This is the tube across the stern of a small manned multicopter. It links two removable rotor arms and passes their lift to the hull.

Measure everything from its middle. Each arm ends at ±377 mm in a sleeve of 45.42 mm diameter that plugs 80 mm into your part. An M6 bolt crosses it fore and aft, 45 mm from the joint. Clamps bored 50 mm grip the outside at both ends, and again at the hull's posts, ±127 mm. Each clamp has a 4 mm dowel that must enter the aft side, at x = ±356, 120 and -134 mm, and reaches 4 mm in from the surface. At ±356 mm it also enters the sleeve, which has a 4.5 mm hole for it.

The rotors' axes are at ±1,025 mm, and each pair lifts up to 1,120 N. Arms come off for the trailer, so the sockets must stay true. Outdoor use; 100 pieces a year.

One continuous tube lets the two sides' bending balance, with no joint at the middle. The clamps fix 50 mm outside, which leaves wall and alloy to choose.

Bending is worst at the posts: 1,120 x (1,025 - 127) = 1,006 N m. With a 2.5 mm wall the section is 4,220 mm³, so the stress is 238 MPa. 6061-T6 yields at about 276 MPa, too close for a part that carries a pilot. 7075-T6 gives a factor of about two.

That wall also suits the sleeves. The drawn bore is 45 mm, and boring the ends to 45.5 mm for 80.5 mm takes only 0.25 mm a side to make them round and true. The sleeve goes in with 0.08 mm of play.

All bolt and dowel holes are in the fore and aft sides, the neutral plane for lift. The dowel holes are 4.1 mm and pierce one wall only. The tube is sawn to 754 mm, bored, drilled and anodised.

The part in build123d (millimetres):

```python
"""Rear beam."""

from build123d import *

M6_CLOSE = 6.2
ARM_D = 50
ARM_WALL = 2.5
FRONT_JOINT = 469
REAR_JOINT = 377
SOCKET_D = 45.5
SOCKET_L = 80.5
SLEEVE_BOLT = 45
COLLAR_W = 28
PIN_X = 7
PIN_HOLE = 4.1
KEYS = {FRONT_JOINT: COLLAR_W / 2 - PIN_X, REAR_JOINT: COLLAR_W / 2 + PIN_X}  # from a beam's end to its collar's dowel
STERN_POST_X = 127
UP, FORE, RIGHT, SIDES = Vector(0, 0, 1), Vector(0, 1, 0), Vector(1, 0, 0), (1, -1)


def plane(point, normal):
    """The plane through a point; its x axis lies level."""
    normal = Vector(normal).normalized()
    return Plane(Vector(point), x_dir=RIGHT if abs(normal.X) < 1e-9 else UP.cross(normal), z_dir=normal)


def on(point, normal):
    return Location(plane(point, normal))


def keyed_tube(first, last, sockets, pins):
    """Arm stock along x, bored for a sleeve at the ends (x, side), with holes for the sleeves' bolts and for dowels (x, side) in its neutral plane."""
    with BuildPart() as tube:
        with BuildSketch(Plane.YZ.offset(first)):
            Circle(ARM_D / 2)
            Circle(ARM_D / 2 - ARM_WALL, mode=Mode.SUBTRACT)
        extrude(amount=last - first)
        with Locations(*(on((x, 0, 0), RIGHT * side) for x, side in sockets)):
            Hole(SOCKET_D / 2, SOCKET_L)
        with Locations(*(on((x - side * SLEEVE_BOLT, ARM_D / 2, 0), FORE) for x, side in sockets)):
            Hole(M6_CLOSE / 2, ARM_D)
        with Locations(*(on((x, side * ARM_D / 2, 0), FORE * side) for x, side in pins)):
            Hole(PIN_HOLE / 2, 2 * ARM_WALL)
    return tube.part


def beam_sizes(joint, post):
    return -joint, joint, [(s * joint, s) for s in SIDES], [(s * (joint - KEYS[joint]), -1) for s in SIDES] + [(s * post - PIN_X, -1) for s in SIDES]


result = keyed_tube(*beam_sizes(REAR_JOINT, STERN_POST_X))
```
